At each end of a robot's full turn, a dog on the turning body pushes this slide until a crash buffer on it meets the end of a pocket. Datum is the pocket floor, midway along and under the buffers' axis. The pocket is 162 mm long, reaches 47 mm inward and 17 mm outward, and has a cover 28 mm above its floor, which reaches only 18 mm inward and leaves the rest open to the dog. A guide slot in the floor, 20 mm wide and 8.5 mm deep, lies 22 to 42 mm inward and is 190 mm long, so it runs 14 mm past each end of the pocket, open above. The dog strikes 24 to 47 mm inward, from 12 mm above the floor. Two buffers, 25 mm thick and 45 mm long with M8 studs 8 mm long, point along the pocket, 14 mm up. The slide must travel 26 mm each way before a buffer touches, then bear 34 kN while the buffer folds by up to 31 mm. 3,000 a year; the pocket is grey iron.

The pocket's length sets the thickness between the buffers: 162 − 2 × 45 − 2 × 26 = 20 mm. One M8 thread right through takes both studs.

The dog pushes about 35 mm inward of the buffers, so 34 kN also twists the slide with 1,190 N m. A runner 60 mm long and 19.8 mm wide resists this in the slot. Over the 8 mm that it reaches down, its peak pressure is 6 × 1,190,000 / (8 × 60²) = about 250 MPa, which grey iron bears in compression. A runner half as long would see four times that.

Above the runner stands a cross plate, 61 mm wide and 27 mm high, which leaves 1 mm under the cover. The slide is milled in one piece from tempered 42CrMo4 bar, as a joint between plate and runner would take the whole twist. It is blackened against rust.

The part in FreeCAD (millimetres):

```python
"""Stop slide."""

import FreeCAD as App
import Part
from FreeCAD import Vector

BUFFER_STUD = 8
SLIDE_X, SLIDE_THICK, SLIDE_HIGH, SLIDE_PLAY = (-46, 15), 20, 27, 0.2  # the slide is measured from the buffers' axis and the pocket's floor
RUNNER_X, RUNNER_Z, RUNNER_LENGTH = (-42, -22), (-8, 9), 60
RUNNER_SIDES, SLIDE_STUD = [(-64, RUNNER_X[0] + SLIDE_PLAY / 2), (RUNNER_X[1] - SLIDE_PLAY / 2, 24)], (0, 14)
SLIDE_FLANKS = [(-41, -SLIDE_THICK / 2), (SLIDE_THICK / 2, 41)]


def block(x, y, z):
    return Part.makeBox(x[1] - x[0], y[1] - y[0], z[1] - z[0], Vector(x[0], y[0], z[0]))


def pocket(x, y, z, r):
    """A block with its upright edges rounded."""
    solid = block(x, y, z)
    upright = [e for e in solid.Edges if e.BoundBox.ZLength > (z[1] - z[0]) / 2]
    return solid.makeFillet(r, upright)


slide = block(SLIDE_X, (-RUNNER_LENGTH / 2, RUNNER_LENGTH / 2), (RUNNER_Z[0], SLIDE_HIGH))

# runner sides
for x in RUNNER_SIDES:
    slide = slide.cut(pocket(x, (-42, 42), (RUNNER_Z[0], 0), 10.5))

# runner ends
for x in RUNNER_SIDES:
    for y in SLIDE_FLANKS:
        slide = slide.cut(pocket(x, y, (0, RUNNER_Z[1] + 1), 8.5))

# striking faces
for y in SLIDE_FLANKS:
    slide = slide.cut(pocket((-58, 27), y, (RUNNER_Z[1], SLIDE_HIGH), 10.5))

# buffer studs
stud = Part.makeCylinder(BUFFER_STUD / 2, SLIDE_THICK + 2,
                         Vector(SLIDE_STUD[0], SLIDE_THICK / 2 + 1, SLIDE_STUD[1]), Vector(0, -1, 0))
slide = slide.cut(stud)

result = slide.removeSplitter()
Part.show(result)
```
